Each motor of our quadcopter needs a bumper that also serves as a landing foot. There are four to a craft, 1,200 a year.

Take the motor axis and the arm's underside as datum. The arm is 5 mm thick and 12 mm wide. Its tip has four points: two 15 mm outward and 10 mm aside, two 5 mm inward and 18 mm aside. On top sits the motor: a foot 23 mm across with four M3 threads on a 16 mm circle, at 45° to the arm, and a turning bell 28.6 mm across that starts 4.9 mm above the arm. The motor screws come from below, M3 × 10 with heads 5.7 mm wide and 1.65 mm high. They may enter the motor by 5 mm at most, and a screw at the motor's centre must stay reachable.

The craft must rest 4.15 mm below the arm's underside. Thrust pulls the motor up with 16 N. Expect walls, concrete and grit.

The shape is a cup with points, and moulds don't pay at 1,200 a year, so it is printed in PA12, lying flat so that blows run along the layers.

The pocket follows the arm's tip with 0.2 mm of play, and the motor screws hold the guard with no fastener of its own. The points stand out past the bell: a flat wall touches two of them with at least 3.5 mm left to the bell. The rim ends 1.5 mm above the arm's top, well under the turning part.

Below, a tapered skid reaches the landing level. The screw heads sit in pockets with 1 mm of floor left. The screws then enter the motor by 10 − 1 − 5 = 4 mm, and the heads stay 1.5 mm off the ground. Each head presses on that floor with only 4 N from thrust. Tightening presses far harder: at 0.25 N·m a screw pulls with about 0.25 / (0.2 × 0.003) = 420 N, which is 25 MPa on the 16.4 mm² under its head. Printed PA12 bears some 45 MPa, and the 1 N·m usual for a steel M3 joint would bring 100 MPa and crush the floor. So tighten the motor screws to 0.25 N·m and no more, with medium-strength thread lock, since the floor creeps and the screws lose some of their pull. A 6 mm hole leaves the centre screw reachable.

CAD program (FreeCAD, mm):

```python
"""Motor guard. The origin is on the motor axis, 2 mm below the arm's underside; x points outward along the arm, z up."""

import math
import FreeCAD as App
import Part
from FreeCAD import Vector

M3_CLEAR = 3.2
BUTTON_D, BUTTON_H = 5.7, 1.65  # ISO 7380 M3
CLAMP_T = 2.5
ARM_T = 5
Z_CLAMP = BUTTON_H  # above the ground: a clamp plate lies under the arms' inner ends, and its screws' heads are level with the skids
Z_ARM = Z_CLAMP + CLAMP_T
ARM_W = 12
MOTOR_PCD = 16
ARM_TIP = [(8.2, 4.4, 5), (16.2, 10.2, 0.8), (1.9, 11.8, 4), (-5.6, 18.4, 0.8), (-9.4, ARM_W / 2, 10)]
GUARD_HALF = [(10.4, 3.8, 5), (22, 11.7, 1.6), (2.8, 14, 3), (-6.4, 22.6, 1.6), (-11.2, 7.9, 10), (-20, 7.9, 0.8)]
GUARD_H, GUARD_FLOOR, GUARD_PLAY, GUARD_EDGE, GUARD_OPENING = 8.5, 2, 0.2, 0.5, 6
GUARD_SEAT = 1  # what is left of the floor under the motor screws' heads
SKID_D, SOLE_D = 20, 9.4  # the craft lands on a skid under each guard
BASE_D = 23


def outline(corners):
    """The face inside corners (x, y, radius)."""
    points = [Vector(x, y, 0) for x, y, r in corners]
    arcs = []
    for i, (x, y, r) in enumerate(corners):
        p = points[i]
        a = (points[i - 1] - p).normalize()
        b = (points[(i + 1) % len(points)] - p).normalize()
        half_angle = a.getAngle(b) / 2
        reach = r / math.tan(half_angle)
        middle = p + (a + b).normalize() * (r / math.sin(half_angle) - r)
        arcs.append((p + a * reach, middle, p + b * reach))
    edges = []
    for i, arc in enumerate(arcs):
        edges.append(Part.Arc(*arc).toShape())
        edges.append(Part.LineSegment(arc[2], arcs[(i + 1) % len(arcs)][0]).toShape())
    return Part.Face(Part.Wire(edges))


def about_x(half):
    """A half outline and its mirror image across the x axis."""
    return [(x, -y, r) for x, y, r in reversed(half)] + half


def pair(x, y):
    return [(x, y), (-x, y)]


def square(side, y=0):
    return pair(side / 2, y - side / 2) + pair(side / 2, y + side / 2)


MOTOR_SCREWS = square(MOTOR_PCD / math.sqrt(2))

guard = outline(about_x(GUARD_HALF)).extrude(Vector(0, 0, GUARD_H))
guard = guard.makeFillet(GUARD_EDGE, [e for e in guard.Edges if e.BoundBox.ZMin > GUARD_H - 0.01])

arm = outline(about_x(ARM_TIP + [(-30, ARM_W / 2, 1)])).makeOffset2D(GUARD_PLAY)
arm.translate(Vector(0, 0, GUARD_FLOOR))
guard = guard.cut(arm.extrude(Vector(0, 0, GUARD_H)))
# room for the motor's foot
guard = guard.cut(Part.makeCylinder(BASE_D / 2 + 0.3, GUARD_H, Vector(0, 0, GUARD_FLOOR + ARM_T - GUARD_PLAY)))

skid_h = Z_ARM - GUARD_FLOOR
guard = guard.fuse(Part.makeCone(SOLE_D / 2, SKID_D / 2, skid_h, Vector(0, 0, -skid_h))).removeSplitter()

for x, y in MOTOR_SCREWS:
    guard = guard.cut(Part.makeCylinder(BUTTON_D / 2 + 0.2, Z_ARM, Vector(x, y, GUARD_FLOOR - GUARD_SEAT - Z_ARM)))
    guard = guard.cut(Part.makeCylinder(M3_CLEAR / 2 + 0.1, 2 * GUARD_H, Vector(x, y, -Z_ARM)))
guard = guard.cut(Part.makeCylinder(GUARD_OPENING / 2, 2 * GUARD_H, Vector(0, 0, -Z_ARM)))

result = guard.removeSplitter()
Part.show(result)
```
